An electronics rack slides out of a sealed hull together with the hull's end cap, and this part joins the two. Take the cap's inner end face as zero, with distances into the hull: the face is a rim from 67.5 to 75.5 mm radius with four M3 threads, 8 mm deep, at 71.5 mm radius on the diagonals, and the hull's bore is 152.4 mm. The rack's shelf is a 3 mm plate centred on the axis. It is 134 mm wide from 14 mm onward, with screw holes 62 mm to each side at 21 mm, and a 104 mm wide tongue runs back from it into the cap. Pulled out, the rack hangs free: about 7 N, centred 85 mm from the cap. One a year, in dry air.

The load is small and the shape awkward to machine, so the ring is printed in PETG, flat on the cap's side with its ledges upright.

It is 150.6 mm across, 0.9 mm clear of the hull's bore all round, and 14 mm thick, which brings it up to the shelf's shoulder. The 126 mm bore lets the 104 mm tongue through. Four 3.4 mm holes take M3 x 20 screws into the cap, with 6 mm in the thread.

Two ledges rise another 14 mm and carry the shelf from below. They start 57 mm from the axis, 5 mm clear of the tongue. The hanging rack pivots on their tips, 57 mm from its centre, and the screws hold 7 mm behind: 7 x 57 / 7 = 57 N, or 29 N each. Thread-forming screws in 2.3 mm pilots, 10 mm deep, are enough for that.

The model, in build123d:

```python
"""Rack ring."""

import math
from collections import namedtuple
from build123d import *

CLEAR = {3: 3.4, 4: 4.5, 5: 5.5}
PILOT = 2.3  # for 2.9 mm thread-forming screws
HULL_CAP_SCREW_R = 71.5
RACK_D = 150.6
RACK_RING_BORE, RACK_RING_T, RACK_TAB, RACK_SCREW_Y = 126, 14, 14, 62
RACK_SHELF_T = 3
UP = (Align.CENTER, Align.CENTER, Align.MIN)
SIDES = (-1, 1)
Y = Vector(0, 1, 0)


def polar(r, angle):
    return r * math.cos(math.radians(angle)), r * math.sin(math.radians(angle))


def circle_of(r, count, start=0):
    return [polar(r, start + 360 * k / count) for k in range(count)]


Drilling = namedtuple("Drilling", "at along d depth thread thread_depth", defaults=(0, 0))


def through(points, z, d, depth, along=(0, 0, -1)):
    return [Drilling((*p, z), along, d, depth) for p in points]


def drill(holes):
    """Cuts the holes out of the part that is being built."""
    bores = [Solid.make_cylinder(d / 2, depth, Plane(h.at, z_dir=h.along)) for h in holes for d, depth in ((h.d, h.depth), (h.thread, h.thread_depth)) if d]
    add(bores, mode=Mode.SUBTRACT)


HULL_CAP_SCREWS = circle_of(HULL_CAP_SCREW_R, 4, 45)
LEDGE_SCREWS = [(side * RACK_SCREW_Y, -RACK_SHELF_T / 2, RACK_RING_T + RACK_TAB / 2) for side in SIDES]


def make_ledged_ring():
    """A ring with two ledges for the shelf."""
    with BuildPart() as ring:
        Cylinder(RACK_D / 2, RACK_RING_T, align=UP)
        Hole(RACK_RING_BORE / 2)
        with Locations([(side * (RACK_SCREW_Y + 2), -RACK_SHELF_T / 2 - 5, 0) for side in SIDES]):
            Box(14, 10, RACK_RING_T + RACK_TAB, align=UP)
        drill([Drilling(place, -Y, PILOT, 10) for place in LEDGE_SCREWS])
    return ring.part


with BuildPart() as ring:
    add(make_ledged_ring())
    chamfer(ring.faces().sort_by(Axis.Z)[0].outer_wire().edges(), 1)
    drill(through(HULL_CAP_SCREWS, RACK_RING_T, CLEAR[3], RACK_RING_T))

result = ring.part
```
